- This ring sits on a robot's elbow shaft, between the forearm and a taper roller bearing, and turns with the shaft.
- Datum: the forearm's hub face. The shaft's own shoulder, 78 mm across with its edge broken to leave a 77 mm face, lies flush with it. Beyond it the shaft is 70.03 mm.
- The small end of the bearing's inner ring (30214) lies 47.25 mm from the datum.
- A lip seal 90 x 110 x 12 stands between 8 and 20 mm from the datum and runs on this part.
- The bearing's cage turns close by: within 5 mm of the inner ring, nothing may be larger than 82 mm.
- A locknut clamps the stack; allow 50 kN.
- Packed grease inside, corrosive dust outside. 300 a year.

The ring does two jobs: it passes the nut's clamping force to the shaft's shoulder, and it gives the seal a running track. C45 turned from hollow bar suits the first and wastes little material. Only turned and blackened, it would fail the second: a soft track wears under a dusty lip, turning marks can pump grease past it, and blackening hardly holds off rust. So the track and its taper are induction-hardened to 55 HRC and hard-chromed. The track is then plunge-ground to 90 mm, Ra 0.2 to 0.8 µm, and the taper is polished.

The bore is 70.2 mm, so it slides over the bearing seat. The outside is 90 mm for the seal. A slim 2 mm taper from 88.8 mm would be too little: the free lip can be smaller, and would catch on the end's edge and be cut. So the taper starts at 85 mm and runs 7 mm, about 20° to the axis, with its edges rounded to a radius of 1 mm. With the rounding it ends 0.8 mm short of the seal.

Over the last 6 mm the ring steps down to 81 mm, which keeps it clear of the cage. That neck is the weakest section: 50 kN on 1,280 mm² gives 39 MPa. At the shaft's shoulder the contact is smaller, and the pressure is about 63 MPa.

The length of 47.25 mm is faced to suit at assembly, because it sets the bearing's clearance. The cut is taken off the neck's end, which is left soft and unplated. With its track chromed the ring needs no blackening, but only the neck lies in the bearing's grease. The bore and the end face at the datum, which is on the dusty side of the seal, must be greased when the ring is fitted.

CAD program (build123d, mm):

```python
"""Elbow spacer."""

from collections import namedtuple
from build123d import *

FLANGE_Z = -159
PRESS, SLIP, SPIGOT_PLAY, COVER_PLAY = 0.06, 0.04, 0.1, 0.3  # on the shaft's diameter
CLOSE_PLAY = 0.02  # g6 in H7: the pilots between a motor and its gear, and cones that a locknut must move
GRIP = 0.03
Taper = namedtuple("Taper", "d D T B C roller count angle lean apex reach")
Nut = namedtuple("Nut", "d pitch across high")
SMALL = Taper(35, 72, 18.25, 17, 15, 8.7, 17, 13.856, 11.931, -117.359, 129.395)  # 30207
MIDDLE = Taper(50, 90, 21.75, 20, 17, 9.4, 20, 15.996, 14.12, -127.99, 143.474)  # 30210
LARGE = Taper(70, 125, 26.25, 24, 21, 12.9, 20, 15.996, 14.144, -179.922, 199.5)  # 30214
KM7, KM9, KM13 = Nut(35, 1.5, 52, 8), Nut(45, 1.5, 65, 10), Nut(65, 2, 85, 12)
Cap = namedtuple("Cap", "bore outside thick circle")
ROD_CAP, PUSH_CAP, WRIST_CAP, ELBOW_CAP = Cap(SMALL.D, 94, 4, 82), Cap(MIDDLE.D, 114, 6, 102), Cap(MIDDLE.D, 136, 4, 116), Cap(LARGE.D, 156, 4, 141)
PIN_HEAD = 8
LUG_T = 50
ROD_TRACK = 50
ROD_CONES = (13, 53.5)  # backs of the two cones, from the lug's face
PUSH_CONE = 26
PUSH_TRACK = 65
CRANK_Y = 122
TAIL_SEAT = 70
ELBOW_HUB_Y = 100
ELBOW_CUP = 145
ELBOW_TRACK = 90
ELBOW_LEAD, LEAD_EDGE = (2.5, 7), 1  # the taper that opens the seal's lip: its rise in radius and its length; the radius on its edges
TRIANGLE_CONES = (215, 320)
FORE_EYE_Y = 70
WRIST_CUP = 118
WRIST_TRACK = 65
ELBOW_SEATS, WRIST_SEATS = (78, 80), (56, 58)  # right and left bore of the forearm: each seat of a shaft is pressed over its own length only
ELBOW_ABUTMENT, WRIST_ABUTMENT, CAGE_ROOM = 81, 57, 6  # what bears on the small end of a cone stays clear of its cage
Motor = namedtuple("Motor", "square pilot circle screw length cap shaft reach key end_screw socket")
BIG_MOTOR = Motor(174, 114.3, 200, 12, 230, 50, 35, 60, (10, 8, 40), 10, 40)
WRIST_MOTOR = Motor(130, 110, 145, 8, 125, 44, 24, 45, (8, 7, 25), 8, 17)
Gears = namedtuple("Gears", "module pinion wheel face bore circle screw")
WAIST_GEARS, WRIST_GEARS = Gears(2.5, 28, 108, 25, 114, 132, 8), Gears(2, 50, 90, 20, 60, 76, 6)
SHAFT_SHOULDER = 5
WAIST_MOTOR_Z = 385
WRIST_MOTOR_Z = 5
WAIST_TUBE = 100
WAIST_GEAR_Z = 305
WAIST_TUBE_Z = (140, 378)
WRIST_DECK = -8
WRIST_GEAR_Z = -56
WRIST_CARRIER = 170
WRIST_BORE = 92
WRIST_TUBE = 50
FLANGE_T, FLANGE_PILOT = 19, 80
FORE_SLOT = 64
FORE_WAY = 56  # half the width of the cable way past the elbow shaft
STOP_PIN_D = 50
STOP_PIN_L = 180
STOP_SEAT = 70
STOP_NOSE = 36
TYRE_L = 40
CRANK_STOP_L = 140
CRANK_STOP_T = 18
DOG_T = 25
DOG_BORE = 32


def threaded_end(seat, nut, back):
    """From a bearing seat over the relief to the end of the locknut's thread."""
    thread, root, end = nut.d / 2, nut.d / 2 - nut.pitch, back + nut.high + 3
    return [(seat / 2, back - 5), (seat / 2 - 1, back - 4), (root, back - 4), (root, back), (thread, back), (thread, end - nut.pitch), (root, end), (0, end)]


def step_down(z, large, small, lead=0.5):
    """A shoulder at z, with a lead-in on the larger diameter."""
    return [(large / 2, z - 3 * lead), (large / 2 - lead, z), (small / 2, z)]


def headed(track, under_head):
    head = track / 2 + 7
    return [(0, under_head - PIN_HEAD), (head - 1, under_head - PIN_HEAD), (head, under_head - PIN_HEAD + 1), (head, under_head), ((track + PRESS) / 2, under_head)]


def cone_seats(bearing, shoulder, nut, back):
    """The first cone is pressed against the shoulder; what follows it slides."""
    tight, free, end = bearing.d + GRIP, max(bearing.d - CLOSE_PLAY, nut.d), shoulder + bearing.B
    return threaded_end(tight, nut, back) if end >= back else [(tight / 2, end), (free / 2, end + 1), *threaded_end(free, nut, back)]


def headed_pin(track, under_head, shoulder, bearing, nut, back):
    return [*headed(track, under_head), *step_down(shoulder, track + PRESS, bearing.d + GRIP), *cone_seats(bearing, shoulder, nut, back)]


def pivot_shaft(bearing, nut, seats, hub, slot_half, track, abutment, right, left):
    """Drawn in from the left until its collar meets the forearm."""
    small, large, shoulder = seats[0] + PRESS, seats[1] + PRESS, right - bearing.B
    right_end = [*step_down(-hub, track, large), *step_down(-slot_half, large, small, 0.3), *step_down(hub, small, bearing.d + GRIP), *threaded_end(bearing.d + GRIP, nut, right)]
    return [*[(r, -z) for r, z in reversed(right_end)], *step_down(shoulder - CAGE_ROOM, track, abutment), *step_down(shoulder, abutment, bearing.d + GRIP),
            *cone_seats(bearing, shoulder, nut, left)]


def stop_nose(length):
    return [*step_down(length - TYRE_L, STOP_PIN_D - 2, STOP_NOSE), *step_down(length, STOP_NOSE, 0, 1)]


def spacer(bearing, track, abutment, length, lead=(0.6, 2)):
    """The end at z = 0 enters the seal first, with a taper of that rise in radius and length."""
    bore = bearing.d / 2 + 0.1
    return [(bore, 0), (track / 2 - lead[0], 0), (track / 2, lead[1]), *step_down(length - CAGE_ROOM, track, abutment), (abutment / 2, length), (bore, length)]


def sleeve(bore, outside, length, edge=0.6):
    a, b = bore / 2, outside / 2
    return [(a + edge, 0), (b - edge, 0), (b, edge), (b, length - edge), (b - edge, length), (a + edge, length), (a, length - edge), (a, edge)]


def cap_profile(cap):
    r, rim, thick = (cap.bore - COVER_PLAY) / 2, cap.outside / 2, cap.thick
    return [(0, thick - 3), (r - 4, thick - 3), (r - 4, -6), (r - 0.6, -6), (r, -4.5), (r, 0), (rim, 0), (rim, thick - 1), (rim - 1, thick), (0, thick)]


ELBOW_CONE, WRIST_CONE = ELBOW_CUP + LARGE.T, WRIST_CUP + MIDDLE.T
ADAPTER_H = 95
WRIST_TUBE_Z = (FLANGE_Z + 11, WRIST_DECK + 24)
PROFILES = {
    "rod_pin": headed_pin(ROD_TRACK, -LUG_T, ROD_CONES[0], SMALL, KM7, ROD_CONES[1]),
    "crank_pin": headed_pin(PUSH_TRACK, -CRANK_Y, -PUSH_CONE, MIDDLE, KM9, PUSH_CONE),
    # no anvil reaches into the forearm's fork, so both cones slide on the tail pin, and the locknut draws them against its shoulder
    "tail_pin": [*headed(PUSH_TRACK, -TAIL_SEAT), *step_down(-PUSH_CONE, PUSH_TRACK + PRESS, MIDDLE.d - CLOSE_PLAY), *threaded_end(MIDDLE.d - CLOSE_PLAY, KM9, TAIL_SEAT + 1)],
    "tail_sleeve": sleeve(MIDDLE.d + 0.1, PUSH_TRACK - SLIP, TAIL_SEAT + 1 - PUSH_CONE),
    "elbow_shaft": pivot_shaft(LARGE, KM13, ELBOW_SEATS, ELBOW_HUB_Y, FORE_WAY, ELBOW_TRACK, ELBOW_ABUTMENT, ELBOW_CONE, TRIANGLE_CONES[1]),
    "elbow_spacer": spacer(LARGE, ELBOW_TRACK, ELBOW_ABUTMENT, ELBOW_CONE - LARGE.B - ELBOW_HUB_Y, ELBOW_LEAD),
    "triangle_collar": sleeve(LARGE.d + 0.2, ELBOW_TRACK, TRIANGLE_CONES[0] - ELBOW_CONE),
    "triangle_spacer": sleeve(LARGE.d + 0.2, ELBOW_ABUTMENT, TRIANGLE_CONES[1] - TRIANGLE_CONES[0] - 2 * LARGE.B),
    "wrist_shaft": pivot_shaft(MIDDLE, KM9, WRIST_SEATS, FORE_EYE_Y, FORE_SLOT / 2, WRIST_TRACK, WRIST_ABUTMENT, WRIST_CONE, WRIST_CONE),
    "wrist_spacer": spacer(MIDDLE, WRIST_TRACK, WRIST_ABUTMENT, WRIST_CONE - MIDDLE.B - FORE_EYE_Y),
    "stop_pin": [*headed(STOP_PIN_D, 0), *step_down(STOP_SEAT + 2, STOP_PIN_D + PRESS, STOP_PIN_D - 2), *stop_nose(STOP_PIN_L)],
    "crank_stop": [(0, 0), (54, 0), (55, 1), *step_down(CRANK_STOP_T, 110, STOP_PIN_D + 6), (STOP_PIN_D / 2 - 1, CRANK_STOP_T + 8), *stop_nose(CRANK_STOP_L)],
    "dog_pivot": [(10.5, 0), (DOG_BORE / 2 - 0.8, 0), (DOG_BORE / 2 - 0.2, 0.6), (DOG_BORE / 2 - 0.2, DOG_T + 1), (22, DOG_T + 1), (22, DOG_T + 5), (21, DOG_T + 6), (10.5, DOG_T + 6)],
    "rod_cap": cap_profile(ROD_CAP),
    "push_cap": cap_profile(PUSH_CAP),
    "wrist_cap": cap_profile(WRIST_CAP),
    "elbow_cap": cap_profile(ELBOW_CAP),
    "waist_tube": sleeve(WAIST_TUBE - 10, WAIST_TUBE + 0.08, WAIST_TUBE_Z[1] - WAIST_TUBE_Z[0], 1.5),
    "wrist_tube": sleeve(WRIST_TUBE - 8, WRIST_TUBE + PRESS, WRIST_TUBE_Z[1] - WRIST_TUBE_Z[0], 1.2),
    "tool_flange": [(WRIST_TUBE / 2, 11), (WRIST_TUBE / 2 - 2, 11), (WRIST_TUBE / 2 - 2, 8),
                    (FLANGE_PILOT / 2, 8), (FLANGE_PILOT / 2, 1), (FLANGE_PILOT / 2 + 1, 0), (WRIST_CARRIER / 2 - 1, 0), (WRIST_CARRIER / 2, 1),
                    (WRIST_CARRIER / 2, FLANGE_T), ((WRIST_BORE - SPIGOT_PLAY) / 2, FLANGE_T), ((WRIST_BORE - SPIGOT_PLAY) / 2, FLANGE_T + 9), (WRIST_BORE / 2 - 1, FLANGE_T + 10),
                    (WRIST_TUBE / 2 + 1, FLANGE_T + 10), (WRIST_TUBE / 2, FLANGE_T + 9)],
    "tool_adapter": [(27, -ADAPTER_H), (99, -ADAPTER_H), (100, 1 - ADAPTER_H), (100, 22 - ADAPTER_H), (80, 42 - ADAPTER_H), (80, -1), (79, 0), ((FLANGE_PILOT - 2 * SPIGOT_PLAY) / 2, 0),
                     ((FLANGE_PILOT - 2 * SPIGOT_PLAY) / 2, 5), (FLANGE_PILOT / 2 - 1, 6), (26, 6), (25, 5), (25, 2 - ADAPTER_H)],
}


def pinion_blank(gears, motor, length):
    """z = 0 is the motor's flange; the end washer and screw lie in a recess under the teeth."""
    tip, hub, bore, recess = gears.module * (gears.pinion + 2) / 2, motor.shaft / 2 + 11, motor.shaft / 2, motor.shaft / 2 + 5
    floor, teeth = -motor.reach - 1, gears.face + 2 - length
    return [(bore, floor), (recess, floor), (recess, -length), (tip, -length), (tip, teeth), (hub, teeth), (hub, -SHAFT_SHOULDER - 1),
            (hub - 1, -SHAFT_SHOULDER), (bore + 0.6, -SHAFT_SHOULDER), (bore, -SHAFT_SHOULDER - 0.6)]


PINION_REACH = {"waist": WAIST_MOTOR_Z - WAIST_GEAR_Z + 1, "wrist": WRIST_MOTOR_Z - WRIST_GEAR_Z + 1}
STAGES = {"waist": (WAIST_GEARS, BIG_MOTOR), "wrist": (WRIST_GEARS, WRIST_MOTOR)}
for stage, (stage_gears, stage_motor) in STAGES.items():
    PROFILES[f"{stage}_gear"] = sleeve(stage_gears.bore, stage_gears.module * (stage_gears.wheel + 2), stage_gears.face)
    PROFILES[f"{stage}_pinion"] = pinion_blank(stage_gears, stage_motor, PINION_REACH[stage])
profile = PROFILES["elbow_spacer"]  # track and taper are induction-hardened and hard-chromed; these are the finished sizes

with BuildPart() as body:
    with BuildSketch(Plane.XZ) as half:
        Polygon(*profile, align=None)
        fillet([v for v in half.vertices() if v.X > ELBOW_ABUTMENT / 2 and v.Y < ELBOW_LEAD[1] + 1], LEAD_EDGE)  # both edges of the taper
    revolve(axis=Axis.Z)

result = body.part
```
